Behind the bumper of a cart's low nose, a cover closes the top and back of the cross beam between the front legs. Heights are above the floor, depths behind the beam's front face. The beam reaches back 14 mm in the middle and 45 mm at its ends; its top is at 122.5 mm, rising to 127.5 mm from 89 mm off centre and to 135.5 mm over the last 10 mm at the ends. The legs' inner faces stand 130 mm from the centre line at depth 0 and spread by 11.6 degrees to the rear. Where the beam is bolted on, each leg has a flat pad that stands in to 131 mm from the centre line, at depths of 6.5 to 44.5 mm and heights of 125 to 144 mm. The bumper ends on a plane sloped at 53 degrees, through depth 4.3 mm at height 131 mm. A floor sheet lies at 104.5 to 106 mm, with fixing holes 50 mm either side of centre at depth 22 mm. People may tread on the cover. It must lift out without removing a leg. Quantity: 800 a year.

Someone's foot decides the inside, and the two legs decide the ends. The cover is moulded in PC-ABS, which is tough against knocks, with a 3 mm wall and open below, so that it draws straight off its core.

In the middle its top lies at 131 mm, then falls at 45 degrees to the back; at the ends it sweeps up along the legs. Two ribs, 14 mm long across the cart and centred 12 mm either side of the middle, end 0.2 mm above the beam. A foot bends the skin by that much and then stands on aluminium. Someone of 80 kg who treads over one rib puts 785 N on its 22.4 mm², or 35 MPa, and PC-ABS yields at about 55 MPa; a round post 3 mm thick would have only 7.1 mm² and take 111 MPa. Each rib is 1.6 mm thick at its tip and 1.8 mm where it meets the skin, which is 60% of the wall and keeps sink marks on top faint.

Two bosses hang down to the floor sheet and take tapping screws from below, so no screw shows on top. The ends clear the legs by about 0.5 mm and lean inward by 0.7 degrees towards the top. The front edge stays 0.3 mm off the bumper.

The part in build123d (millimetres):

```python
"""Nose shell. x runs across from the centre line and z up from the floor; y runs to the rear, with the beam's front face at y = -418."""

import functools
import math
from build123d import *

INNER_X = 182
FRONT_TOE, FRONT_KINK = 0.205, (-165, 20)  # slope of the front leg in plan; y and half length of its blend
REAR_STEP, REAR_KINKS, ARM_Z = 30, ((40, 28), (210, 34)), 640
LEG_FOOT = 122
SIDE = [  # outline of a leg's frame, whose toe and front knee set the slope here: (y, z) and radius at the middle of its thickness, then on the outer face
    ((-428, LEG_FOOT), 1.5, (-399, 150), 4),  # toe
    ((-133, 512), 90, (-112, 510), 110),  # front knee
    ((-91, 1033), 26, (-70, 1015), 10),  # top
    ((110, 964), 8, (104, 958), 4),  # end of the handle arm
    ((95, 920), 8, (94, 929), 4),
    ((-31, 964), 10, (-40, 975), 16),  # armpit
    ((-36, 521), 70, (-50, 520), 80),  # rear knee
    ((361, 112), 12, (356, 112), 9),  # heel of the rear leg
    ((347, 93), 10, (345, 96), 8),
    ((305, 93), 20, (315, 98), 20),
    ((-82, 407), 140, (-89, 441), 130),  # crotch
    ((-368, LEG_FOOT), 45, (-358, 167), 10),
]
NOSE_BOTTOM, NOSE_TOP, NOSE_TIP, NOSE_WALL, LIP_LEAN = 102, 131, -439.5, 3, 2
BUMPER_DEPTH, BUMPER_GAP = 6, 0.3  # the nose's front, with the wings under the toes, pulls off forward and the rest lifts out between the legs; a seam parts them
NOSE_SHOULDER, NOSE_REAR, NOSE_FLARE = (-405, -368), (-386, -360), (62, 117)
HORN_X, HORN_R, WING_X, WING_END, WING_ANGLE = 94, 46, 118, 148, 31  # the nose meets the legs at a seam
BEAM_BOTTOM = 106
BEAM_TOP = 122.5
BEAM_FRONT = -418
BUMP_GAP = 0.2
SHELL_SCREW = (50, -396)
SHELL_RIB = (12, -413, 14, 1.6)  # x and y of its middle, length across the cart, thickness at its tip
SIDES = (1, -1)
SUB = Mode.SUBTRACT


def tan(degrees):
    return math.tan(math.radians(degrees))


def rounded(corners):
    """The arcs and lines of a closed outline."""
    ends = []
    for (a, _), (p, r), (b, _) in zip(corners[-1:] + corners, corners, corners[1:] + corners[:1]):
        p = Vector(p)
        u, v = (Vector(a) - p).normalized(), (Vector(b) - p).normalized()
        half = math.radians(u.get_angle(v)) / 2
        ends.append((p + u * (r / math.tan(half)), p + (u + v).normalized() * (r / math.sin(half) - r), p + v * (r / math.tan(half))) if r else (p,))
    edges = []
    for arc, following in zip(ends, ends[1:] + ends[:1]):
        edges += [Edge.make_three_point_arc(*arc)] if len(arc) > 1 else []
        edges.append(Edge.make_line(arc[-1], following[0]))
    return edges


def inset(corners, d):
    """The same outline, d further in."""
    points = [Vector(p) for p, _ in corners]
    hand = math.copysign(1, sum(a.cross(b).Z for a, b in zip(points, points[1:] + points[:1])))
    out = []
    for a, p, b, (_, r) in zip(points[-1:] + points, points, points[1:] + points[:1], corners):
        u, v = (p - a).normalized(), (b - p).normalized()
        q = p + Vector(-u.Y - v.Y, u.X + v.X) * (hand * d / (1 + u.dot(v)))
        out.append(((q.X, q.Y), r and max(r - d * hand * math.copysign(1, u.cross(v).Z), 0.8)))
    return out


def both_halves(half):
    return half + [((-u, v), r) for (u, v), r in half[::-1]]


def wire(corners, plane=Plane.XY):
    return Wire(rounded(corners)).moved(plane.location)


def face(corners, plane=Plane.XY):
    return Face(wire(corners, plane))


def prism(corners, plane, start, end, draft=0):
    """An outline drawn from start to end along the plane's normal; with draft it narrows on the way."""
    if not draft:
        return Solid.extrude(face(corners, plane.offset(start)), plane.z_dir * (end - start))
    return Solid.make_loft([wire(corners, plane.offset(start)), wire(inset(corners, abs(end - start) * tan(draft)), plane.offset(end))], ruled=True)


def rod(d, a, b, draft=0):
    """A cylinder from a to b; with draft it narrows on the way."""
    way = Vector(b) - Vector(a)
    if not draft:
        return Solid.make_cylinder(d / 2, way.length, Plane(a, z_dir=way))
    return Solid.make_cone(d / 2, d / 2 - way.length * tan(draft), way.length, Plane(a, z_dir=way))


TOE, KNEE = Vector(0, *SIDE[0][0]), Vector(0, *SIDE[1][0])
UP_LEG = (KNEE - TOE).normalized()
FRONT_FACE = Plane(TOE, x_dir=(1, 0, 0), z_dir=Vector(1, 0, 0).cross(UP_LEG))  # the sloping front of legs and nose


def yz(p):
    return p.Y, p.Z


def side_x(y, z=0):
    """Where the left frame's inner face lies: the front leg runs in to the nose, the rear leg steps out to its wheels."""
    def ramp(d, half):
        return 0 if d < -half else d if d > half else (d + half) ** 2 / (4 * half)
    (a, half_a), (b, half_b) = REAR_KINKS
    if z > ARM_Z:
        return INNER_X
    return INNER_X - FRONT_TOE * ramp(FRONT_KINK[0] - y, FRONT_KINK[1]) + REAR_STEP / (b - a) * (ramp(y - a, half_a) - ramp(y - b, half_b))


def on_front_leg(s, n):
    """(y, z) of a point s up the front leg and n behind its front edge."""
    return yz(FRONT_FACE.from_local_coords((0, s, -n)))


def front_y(z):
    return TOE.Y + (z - TOE.Z) * UP_LEG.Y / UP_LEG.Z


LIP_Z = TOE.Z + (NOSE_TIP - TOE.Y) * UP_LEG.Z / UP_LEG.Y


def lip_y(z):
    return NOSE_TIP - (LIP_Z - z) * tan(LIP_LEAN)


def nose_section(x, d):
    """The nose across x, d inside its skin: a bar whose top sweeps up into each leg."""
    share = min(max((x - NOSE_FLARE[0]) / (NOSE_FLARE[1] - NOSE_FLARE[0]), 0), 1)
    shoulder, rear = (a + (b - a) * share ** 2 * (3 - 2 * share) for a, b in (NOSE_SHOULDER, NOSE_REAR))
    r, out = HORN_R + d, max(x - HORN_X, 0)
    arc = min(out, r * math.sin(math.radians(60)))
    top = NOSE_TOP + r - math.sqrt(r * r - arc * arc) + (out - arc) * tan(60)
    return inset([((lip_y(90), 90), 0), ((NOSE_TIP, LIP_Z), 2), ((front_y(top), top), 4), ((shoulder, top), 8), ((rear, top - rear + shoulder), 6), ((rear + 1.2, 90), 0)], d)


def nose_body(d):
    end = WING_END + (4 if d else 0)
    horn = Solid.make_loft([wire(nose_section(x, d), Plane.YZ.offset(x)) for x in (NOSE_FLARE[0] + (end - NOSE_FLARE[0]) * i / 13 for i in range(14))])
    return prism(nose_section(0, d), Plane.YZ, -NOSE_FLARE[0], NOSE_FLARE[0]).fuse(horn, horn.mirror(Plane.YZ))


def beside_legs(z0, z1, gap=0.2):
    """Both rooms outboard of the front legs' inner faces, between two heights."""
    y0, y1 = -460, -330
    low, high = (side_x(y0) - gap - (z - LEG_FOOT) * tan(0.7) for z in (z0, z1))
    left = Solid.extrude(Face(Wire.make_polygon([(low, y0, z0), (low + 60, y0, z0), (low + 60, y0, z1), (high, y0, z1)])), (side_x(y1) - side_x(y0), y1 - y0, 0))
    return [left, left.mirror(Plane.YZ)]


def under_nose(lift=0):
    half = [((170, 60), 0), ((170, NOSE_BOTTOM + lift + (170 - WING_X) * tan(WING_ANGLE)), 0), ((WING_X, NOSE_BOTTOM + lift), 12)]
    return prism(both_halves(half), Plane.XZ, 300, 500)


def screw_bosses(spots):
    """They hang from the nose's skin down to its floor."""
    with BuildPart() as bosses:
        add([rod(6.2, (*p, BEAM_BOTTOM), (*p, NOSE_TOP), -1) for p in spots])
        add([rod(2.45, (*p, BEAM_BOTTOM), (*p, BEAM_BOTTOM + 13), 0.5) for p in spots], mode=SUB)
    return bosses.part


def before_seam(gap=0):
    """All that lies ahead of the beam, or less than the bumper's depth behind the nose's slope."""
    n = BUMPER_DEPTH + gap
    corner = (BEAM_FRONT - TOE.Y - n * UP_LEG.Z) / UP_LEG.Y
    return prism([(p, 0) for p in ((-500, 60), (BEAM_FRONT, 60), on_front_leg(corner, n), on_front_leg(120, n), (-500, 220))], Plane.YZ, -200, 200)


def shell_ribs():
    """They hang from the skin and lead a foot's weight into the beam."""
    x, y, long, thick = SHELL_RIB
    return [prism([((k * x + i * long / 2, y + j * thick / 2), 0) for i, j in ((-1, -1), (1, -1), (1, 1), (-1, 1))], Plane.XY, BEAM_TOP + BUMP_GAP, NOSE_TOP, -1) for k in SIDES]


@functools.cache
def make_nose_shell():
    with BuildPart() as room:
        add(nose_body(NOSE_WALL))
        add(screw_bosses([(k * SHELL_SCREW[0], SHELL_SCREW[1]) for k in SIDES]), mode=SUB)
        add(shell_ribs(), mode=SUB)
    with BuildPart() as shell:
        add(nose_body(0))
        add(room.part, mode=SUB)
        add(beside_legs(90, 200, 0.5) + [under_nose()], mode=SUB)
        add(before_seam(BUMPER_GAP), mode=SUB)
    return shell.part


result = make_nose_shell()
```
